A robot wrist hangs on one row of crossed rollers, and this is the fixed ring round them. Datum: the joint face, z = 0, output side up.
- Below: a gear housing 62 mm across with a 48 mm bore, free for 3.8 mm down. For the first 0.8 mm the bore is widened to 50.8 mm; this clears the root of a spigot and holds a 48 x 1 O-ring, which the joint face presses. Ten M3 screws on 56 mm, the first 18° from +X.
- 28 rollers, 4 mm in diameter and 3.8 long, on a 42.5 mm circle at z = 6.5, tilted 45° in turn, with 0.003 mm of preload.
- They enter along +X. A plug then closes the way: shank 6.99 mm, head 7.9 x 0.6, held by a 3 x 10 pin parallel to z at 27.25 mm radius.
- The inner ring is 41.7 mm across at the rollers.
- A lip seal, 47 mm outside and 4 wide.
- The driven link turns just above z = 16.
- Loads: 3,200 N axial, 2,100 N radial, 64 N m tilt, together.
- 3,000 a year.

Preload of 0.003 mm needs a ring that screws cannot open, so it is whole, with a 7 mm loading hole. A tilted roller measures 5.3 mm across and passes easily. The hole lies midway between two screws, and an 8 mm counterbore stops the plug's head.

The ring is 100Cr6, forged to save the bore's metal, turned and drilled soft, through-hardened and ground. The 90° raceway is ground with the plug pinned in, so the two lie flush. A 1 mm wide relief at its apex gives the wheel room to run out.

A 47.99 mm spigot, 3.5 mm long, centres the ring in the housing. The screw seats lie at z = 11.5, so 3 mm heads on lock washers end near 15, below the link. Only a thin collar, 49.5 mm across, rises to 15.5 round the seal. Inner corners there and at the spigot have a 0.5 mm radius against cracks in hardening.

The model, in OpenSCAD:

```openscad
// Outer ring. The loading hole lies on +X, midway between two screws.

$fn = 96;
RING_FN = 360;  // facets of the turned faces
eps = 0.01;

EDGE = 0.5;  // chamfers
SMALL_EDGE = 0.3;
ROOT = 0.5;  // radius in the corners of hardened rings
HOLE_EDGE = 0.15;  // countersink at the mouths of holes
SLIP = 0.01;  // play of a centring spigot, off the shaft
CLEARANCE = [[3, 3.4], [4, 4.5], [5, 5.5]];
BODY_D = 62;
BODY_H = 21;
SPIGOT_D = 48;
SPIGOT_H = 3.5;
SCREW_PCD = 56;
SCREW_N = 10;
SCREW_D = 3;
OUTER_H = 11.5;
COLLAR_D = 49.5;
COLLAR_H = 4;
SEAL_D = 47;
SEAL_H = 4;
PLUG_PIN_PCD = 54.5;  // the pin lies midway between the raceway's relief and the screwdriver slot in the plug's head, so the plug keeps webs of over 1.5 for the quench
PLUG_D = 7;
PLUG_PIN_D = 3;
PLUG_HEAD_D = 8;
PLUG_HEAD_T = 0.6;
PLUG_SUNK = 0.3;
PLUG_END = BODY_D / 2 - PLUG_SUNK;
PLUG_SEAT = PLUG_END - PLUG_HEAD_T;
ROLLER_PCD = 42.5;
ROLLER_D = 4;
ROLLER_DROP = 9.5;  // from the output face to the rollers' plane
PRELOAD = 0.003;  // rollers are picked by grade to be this much larger than the room between the ground raceways
VEE = (ROLLER_D - PRELOAD) / sqrt(2);  // from the roller circle to the apex of each raceway
RELIEF_W = 1;  // grinding relief, and how far it passes the apex
RELIEF_DEPTH = 0.1;
OUTER_LAND_D = ROLLER_PCD + 0.8;
FACE_STEP = 0.5;
HUB_REACH = 9.5;
Z_FLANGE = HUB_REACH;
Z_JOINT = Z_FLANGE + BODY_H;
Z_SEAT = Z_JOINT + OUTER_H;
Z_FACE = Z_SEAT + COLLAR_H + FACE_STEP;
Z_ROLLERS = Z_FACE - ROLLER_DROP;
OUTER_RACE_Z = Z_ROLLERS - Z_JOINT;

top = OUTER_H + COLLAR_H;
spigot_d = SPIGOT_D - SLIP;

// Points of a root radius about the centre (r, z), from angle a to angle b.
function root(r, z, a, b) =
    [for (i = [0:9]) let (t = a + (b - a) * i / 9) [r + ROOT * cos(t), z + ROOT * sin(t)]];

// Corners (radius, z) of a 90 degree raceway with its relief, from its lower edge on the land to its upper one.
function raceway(land_d, z) =
    let (
        apex_r = ROLLER_PCD / 2 + VEE,
        half = apex_r - land_d / 2
    )
    [
        [land_d / 2, z - half],
        [apex_r - RELIEF_W / 2, z - RELIEF_W / 2],
        [apex_r + RELIEF_DEPTH, z - RELIEF_W / 2],
        [apex_r + RELIEF_DEPTH, z + RELIEF_W / 2],
        [apex_r - RELIEF_W / 2, z + RELIEF_W / 2],
        [land_d / 2, z + half]
    ];

// The half section of the turned ring.
module half_section() {
    polygon(concat(
        [[OUTER_LAND_D / 2, top - SEAL_H]],
        root(SEAL_D / 2 - ROOT, top - SEAL_H + ROOT, 270, 360),
        [
            [SEAL_D / 2, top - SMALL_EDGE],
            [SEAL_D / 2 + SMALL_EDGE, top],
            [COLLAR_D / 2 - SMALL_EDGE, top],
            [COLLAR_D / 2, top - SMALL_EDGE]
        ],
        root(COLLAR_D / 2 + ROOT, OUTER_H + ROOT, 180, 270),
        [
            [BODY_D / 2 - EDGE, OUTER_H],
            [BODY_D / 2, OUTER_H - EDGE],
            [BODY_D / 2, SMALL_EDGE],
            [BODY_D / 2 - SMALL_EDGE, 0]
        ],
        root(spigot_d / 2 + ROOT, -ROOT, 90, 180),
        [
            [spigot_d / 2, -SPIGOT_H + SMALL_EDGE],
            [spigot_d / 2 - SMALL_EDGE, -SPIGOT_H],
            [OUTER_LAND_D / 2 + EDGE, -SPIGOT_H],
            [OUTER_LAND_D / 2, -SPIGOT_H + EDGE]
        ],
        raceway(OUTER_LAND_D, OUTER_RACE_Z)
    ));
}

// Cutter for a hole down from z = 0, with a 90 degree countersink.
module sunk_hole(d, depth, edge = HOLE_EDGE) {
    translate([0, 0, -depth - eps])
        cylinder(d = d, h = depth + 2 * eps);
    translate([0, 0, -edge])
        cylinder(r1 = d / 2, r2 = d / 2 + edge + eps, h = edge + eps);
}

difference() {
    rotate_extrude($fn = RING_FN)
        half_section();

    translate([0, 0, OUTER_H]) {
        for (i = [0:SCREW_N - 1])
            rotate([0, 0, (i + 0.5) * 360 / SCREW_N])
                translate([SCREW_PCD / 2, 0, 0])
                    sunk_hole(lookup(SCREW_D, CLEARANCE), OUTER_H);
        translate([PLUG_PIN_PCD / 2, 0, 0])
            sunk_hole(PLUG_PIN_D, OUTER_H, SMALL_EDGE);
    }

    translate([PLUG_SEAT, 0, OUTER_RACE_Z])
        rotate([0, 90, 0]) {
            cylinder(d = PLUG_HEAD_D, h = BODY_D / 2 - PLUG_SEAT + eps);
            sunk_hole(PLUG_D, PLUG_SEAT);
        }
}
```
